- Two of these hold a screen's tilt by friction, one on each side of the tilt joint.
- Datum: the tilt axis, an M8 bolt.
- Inner neighbour: a cast aluminium boss of 14 mm radius, with a ring-shaped recess in its face from 7 to 11 mm radius.
- Outer neighbour: a steel ear of 19.5 mm radius. The gap between boss and ear is set to suit the washer, up to 2 mm.
- A stop peg stands beside the boss; its nearest side is 14.3 mm from the axis.
- The bolt's springs press with 1,580 N. Each washer should hold about 4 N m, and slip smoothly when the screen is pushed.
- Indoors, dry, no grease.
- 100,000 a year.

Friction torque grows with radius, so the washer is as large as the stop peg allows: 28 mm across, the size of the boss, clearing the peg by 0.3 mm. The boss touches it inside 7 mm and outside 11 mm radius, about 10 mm on average. With a friction coefficient of 0.25 that gives 1,580 N × 0.25 × 0.010 m = 4 N m. The coefficient is to be confirmed by test.

Nylon (PA6) slips against metal without grease. The contact is about 340 mm², so the pressure is under 5 MPa.

The bore is 8.2 mm, to pass the M8 bolt. At 1.5 mm thick the washer keeps the joint narrow and still fills well in the mould. It is a plain flat ring, injection moulded and gated at the rim, so no gate mark lies on a rubbing face.

The model, in CadQuery:

```python
"""Friction washer."""

import cadquery as cq

FRICTION_D, FRICTION_T, BOLT_HOLE = 28, 1.5, 8.2

result = (
    cq.Workplane("XY")
    .circle(FRICTION_D / 2)
    .circle(BOLT_HOLE / 2)
    .extrude(FRICTION_T)
)
```
